A motor's rear barrel needs a permanent identification label next to its signal receptacle, readable from above.

The barrel is a painted cylinder, 126 mm across. Its free length runs from 18 to 60 mm behind the housing. Counting angles from the top, the receptacle's flat takes up everything from -39 to -13°; the label belongs on the other side of the top, within 45° of it. Nothing may stand out enough to catch a sleeve or a cloth.

It carries no load, but it meets coolant and wiping, and the barrel gets hot. No holes may be made in the barrel, as it is sealed. 2,500 a year.

Since the barrel can't be drilled, the label is glued, so it must lie on the curve without pulling at its edges. I use half-hard aluminium 1050-H14, 0.3 mm thick. Bent to a 63 mm radius, its skin strains by 0.15 / 63 = 0.24%, not far beyond its yield at about 0.15%, so it would keep only a sixth of the curve and the glue would have to hold back the rest. It is therefore rolled to a 33 mm radius before it is glued. Springback takes about 1.45 x 0.0015 / 0.15 = 0.0145 per mm off its curvature, and 1 / 33 - 0.0145 = 0.0158 per mm, which is the barrel's 63 mm radius.

The blank is laser cut, 30 mm round the barrel by 28 mm along it, and painted. It covers 27° of the circumference, which fits easily between the top and the 45° limit. At 0.3 mm it has no edge worth catching.

The part in OpenSCAD (millimetres):

```openscad
/*
Side label, curved as it lies on the barrel.

z = 0 is its front edge, 24 mm behind the housing; its edge on +x lies 6 degrees from the top, on the side away from the receptacle.
*/

$fn = 720;

BARREL_D = 126;
SIDE_LABEL_W = 30;
SIDE_LABEL_L = 28;
LABEL_T = 0.3;
SIDE_LABEL_ARC = 2 * SIDE_LABEL_W / BARREL_D * 180 / PI;

rotate_extrude(angle = SIDE_LABEL_ARC)
    translate([BARREL_D / 2, 0])
        square([LABEL_T, SIDE_LABEL_L]);
```
